- Job: takes a servo motor's torque to a wrist gear shaft in a robot arm, at 1.5:1 reduction. Three per arm, 600 a year.
- Datum: the shaft's shoulder, 15 mm across, at 0.
- Shaft: 12 mm, with a 4 mm wide key from 1 to 9 mm, standing 1.5 mm proud.
- At 10 mm: a ball bearing 12 x 24 x 6. The wheel must butt on its inner ring, about 16 mm across, and clear its outer ring.
- Mate: pinion of module 1, 20 teeth, 20° pressure angle, toothed from 0 to 9 mm, teeth thinned by 0.06 mm. Centre distance 25 mm; it may come out 0.1 mm short.
- Room: a 35 mm bore that ends at 9 mm.
- Load: 3.8 N m peak at the pinion; wheel up to 4,000 rpm, both directions, in grease.
- The shop hardens gears but can't grind teeth.

A 25 mm centre distance and a 20-tooth pinion leave 30 teeth of module 1, 32 mm over the tips. That clears the 35 mm bore by 1.5 mm all round.

Peak tooth force is 3.8 / 0.010 = 380 N. On an 8 mm face that gives 380 / (8 × 1 × 0.36) = 132 MPa at the root, modest for case-hardened 16MnCr5. The blank is turned, hobbed, broached and hardened; only the bore is ground.

The teeth stay as quenched, so each is thinned by 0.06 mm. With the pinion's 0.06 mm, the centres can close by 0.12 / (2 tan 20°) = 0.16 mm before the mesh binds.

The teeth end at 8 mm, 1 mm short of the room's floor. A 15 mm collar carries on to 10 mm and meets only the bearing's inner ring. The keyway runs right through and opens the collar's side; under the teeth, 6 mm of metal remains above it.

CAD program (CadQuery, mm):

```python
"""Spur wheel. z = 0 is the collar's end, at the bearing; the shaft's shoulder, the brief's datum, lies at z = -10."""

import math
import cadquery as cq


def polar(r, angle):
    return r * math.cos(math.radians(angle)), r * math.sin(math.radians(angle))


def flank_points(m, teeth, backlash, addendum=1):
    """(radius, half angle in radians) along an involute flank of 20 degrees, from the root to the tip."""
    pressure = math.radians(20)
    base, root, tip = m * teeth / 2 * math.cos(pressure), m * (teeth / 2 - 1.25), m * (teeth / 2 + addendum)
    involute = lambda a: math.tan(a) - a
    half = lambda r: (math.pi / 2 - backlash / m) / teeth + involute(pressure) - involute(math.acos(min(base / r, 1)))
    low = max(base, root)
    return [(r, half(r)) for r in ([root] if base > root + 0.01 else []) + [low, (low + tip) / 2, tip]]


HOBBED_BACKLASH = 0.06  # for teeth that stay as quenched: a pair's centres may close by 0.16


def gear(m, teeth, z):
    """The outline of a spur gear at height z, with a tooth on +x."""
    side = flank_points(m, teeth, HOBBED_BACKLASH)
    outline = cq.Workplane("XY", origin=(0, 0, z))
    for k in range(teeth):
        at = lambda r, a: polar(r, math.degrees(a) + 360 * k / teeth)
        up, down = [at(r, -a) for r, a in side], [at(r, a) for r, a in side[::-1]]
        outline = outline.lineTo(*up[0]) if k else outline.moveTo(*up[0])
        if len(side) > 3:
            outline = outline.lineTo(*up[1])
        outline = (
            outline.threePointArc(*up[-2:])
            .threePointArc(at(side[-1][0], 0), down[0])
            .threePointArc(*down[1:3])
        )
        if len(side) > 3:
            outline = outline.lineTo(*down[-1])
    return outline.close()


KEY_TOP = 7.8  # DIN 6885: from the axis to the top of the hub's keyway
KEY_WIDTH = 4

SPUR_M = 1
SPUR_WHEEL = 30
SPUR_W = 8
BORE_R = 6
COLLAR_R = 7.5
COLLAR_W = 2


def make_spur_wheel():
    bottom = -SPUR_W - COLLAR_W
    collar = cq.Workplane("XY", origin=(0, 0, -COLLAR_W)).circle(COLLAR_R).extrude(COLLAR_W)
    bore = cq.Workplane("XY", origin=(0, 0, bottom)).circle(BORE_R).extrude(-bottom)
    keyway = (
        cq.Workplane("XY", origin=(0, 0, bottom))
        .box(KEY_TOP, KEY_WIDTH, -bottom, centered=(False, True, False))
    )
    return (
        gear(SPUR_M, SPUR_WHEEL, bottom)
        .extrude(SPUR_W)
        .union(collar)
        .cut(bore)
        .edges("%CIRCLE")
        .filter(lambda e: abs(e.radius() - BORE_R) < 1e-4)
        .chamfer(0.3)
        .cut(keyway)
    )


result = make_spur_wheel()
```
